Design the coil for one tooth of a small motor's stator. The motor calculation asks for nine turns, at 4.9 A rms rated and 13.3 A for a second or two.

The insulated tooth is 1.7 mm wide and 15.35 mm long, of which 15.05 mm is steel. Along the radius it is free from 13.45 to 20.25 mm from the motor's axis, where a wider tip begins. So the coil cannot be slipped on. Neighbouring teeth, with the same coils, stand 15 degrees away, and 1.4 mm is free between the insulated tips.

Both ends go to a circuit board behind the core, 1.2 mm thick, with its far face 4.2 mm from the steel. Measured along the tooth from the motor's axis, its 0.9 mm holes lie at 14.55 mm, 1.16 mm to the left of the middle, and at 19.74 mm, 1.16 mm to the right, seen from the board with the tooth's tip up.

We have no coil winder. The winding may reach 120 °C. We use 24,000 a year.

Nine turns fit in one layer, so no turn crosses another and the coil starts at the yoke and ends at the tip, where the two board holes are. The wire is enamelled copper, 0.6 mm over the enamel. It is wound by hand round the tooth in place, since the tip bars a ready-made coil, and a wire bender's pin would have to stand where the tooth is. The wire passes through the 1.4 mm between the tips. At two minutes a coil that makes 800 hours a year, so ask a motor winding shop for a price as well.

Each half turn bends over the tooth's end at 1.17 mm radius and is slanted by 7.5 degrees. That moves the wire 0.305 mm along the tooth, so a full turn advances 0.61 mm and lies beside the last with 0.01 mm to spare. The straight sides run 1.16 mm from the middle, which leaves 0.01 mm to the insulation: the coil sits tight.

The bends stand 1.47 mm past the steel. Both ends run straight back for 4.8 mm, through the board and 0.6 mm beyond it, enough to solder from the open side.

The model, in build123d:

```python
"""Stator coil. x runs outwards along the tooth from the first turn, 14.55 mm from the motor's axis; z runs forwards from the steel's rear face, which looks at the board."""

import math
from build123d import *

SHEET_T = 0.35
SHEETS = 43
STACK = SHEETS * SHEET_T
WIRE_D, TURNS = 0.6, 9  # over the enamel
COIL_BEND, COIL_SKEW = 1.17, 7.5  # radius over the tooth's end, and its slant, which lays each turn beside the last
COIL_TAIL = 4.8  # both ends stand out behind the stack, through the winding board
COIL_STEP = 2 * COIL_BEND * math.sin(math.radians(COIL_SKEW))
COIL_SIDE = COIL_BEND * math.cos(math.radians(COIL_SKEW))


def coil_leg(k):
    """Where the k-th straight of a coil lies, across the tooth."""
    return k * COIL_STEP, COIL_SIDE if k % 2 else -COIL_SIDE


last = 2 * TURNS - 1
with BuildPart() as coil:
    with BuildLine() as path:
        for k in range(last + 1):
            here, beside = Vector(*coil_leg(k)), Vector(*coil_leg(k + 1))
            rear, front = Vector(0, 0, -COIL_TAIL if k in (0, last) else 0), Vector(0, 0, STACK)
            start, end = (front, rear) if k % 2 else (rear, front)
            Line(here + start, here + end)
            if k < last:
                ThreePointArc(here + end, (here + beside) / 2 + end + (end - start).normalized() * COIL_BEND, beside + end)
    with BuildSketch(Plane.XY.offset(-COIL_TAIL)):
        with Locations(coil_leg(0)):
            Circle(WIRE_D / 2)
    sweep(path=path.wire())

result = coil.part
```
